We need a solder terminal for the two ends of a battery chain, 60,000 a year. One design has to serve a cell's plus end and another cell's minus end.

Datum: the cell's axis on the holder's end wall, where a 2.5 mm tubular rivet clamps the terminal flat. At the minus end the rivet also clamps a spring with a base 8.6 mm across, which must lie fully on metal. At the plus end the cell's shoulder is only 1.7 mm from the terminal's face.

A 26 AWG lead, 1.2 mm over its insulation, is soldered on and leaves between the wall and the cell. It must not touch the spring. The holder's floor is 7.1 mm below the axis; toward the neighbouring cell there is free room at both ends. The current reaches 1.1 A. Leads get tugged when a child handles the plug.

Brass solders easily, so the tag is blanked from 0.3 mm brass strip and nickel plated.

A 9 mm disc with a 2.6 mm rivet hole carries the spring's base. The lead needs a place outside it, so a tail 2.8 mm wide puts a 1.2 mm eye 6.3 mm from the axis. A lead there keeps 1.4 mm from the spring.

Pointing straight down, the tail would reach 7.7 mm and hit the floor at 7.1 mm. Turned to 60 degrees below horizontal, toward the neighbouring cell, it reaches 6.9 mm down and fits. The angled tail also gives the holder something to grip against turning when the lead is tugged.

The tag is flat, so the 1.2 mm lead fits in front of it within the 1.7 mm at the plus end. Fillets of 0.6 mm ease the corners where tail meets disc.

The part in OpenSCAD (millimetres):

```openscad
// Terminal tag. A lead is soldered into the eye of its tail.

$fn = 96;

EYELET_D = 2.5;
RIVET_PLAY = 0.1;
EYELET_HOLE = EYELET_D + RIVET_PLAY;
CONTACT_T = 0.3;
CONTACT_D = 9;
TAG_ANGLE = 60;
TAG_L = 6.3;
TAG_W = 2.8;
TAG_EYE = 1.2;
TAG_FILLET = 0.6;

module blank() {
    // Round the inner corners where the tail leaves the disc
    offset(r = -TAG_FILLET) offset(delta = TAG_FILLET) {
        circle(d = CONTACT_D);
        hull() {
            circle(d = TAG_W);
            translate([TAG_L, 0]) circle(d = TAG_W);
        }
    }
}

module tag() {
    rotate([0, 0, -TAG_ANGLE])
        linear_extrude(height = CONTACT_T)
            difference() {
                blank();
                circle(d = EYELET_HOLE);
                translate([TAG_L, 0]) circle(d = TAG_EYE);
            }
}

tag();
```
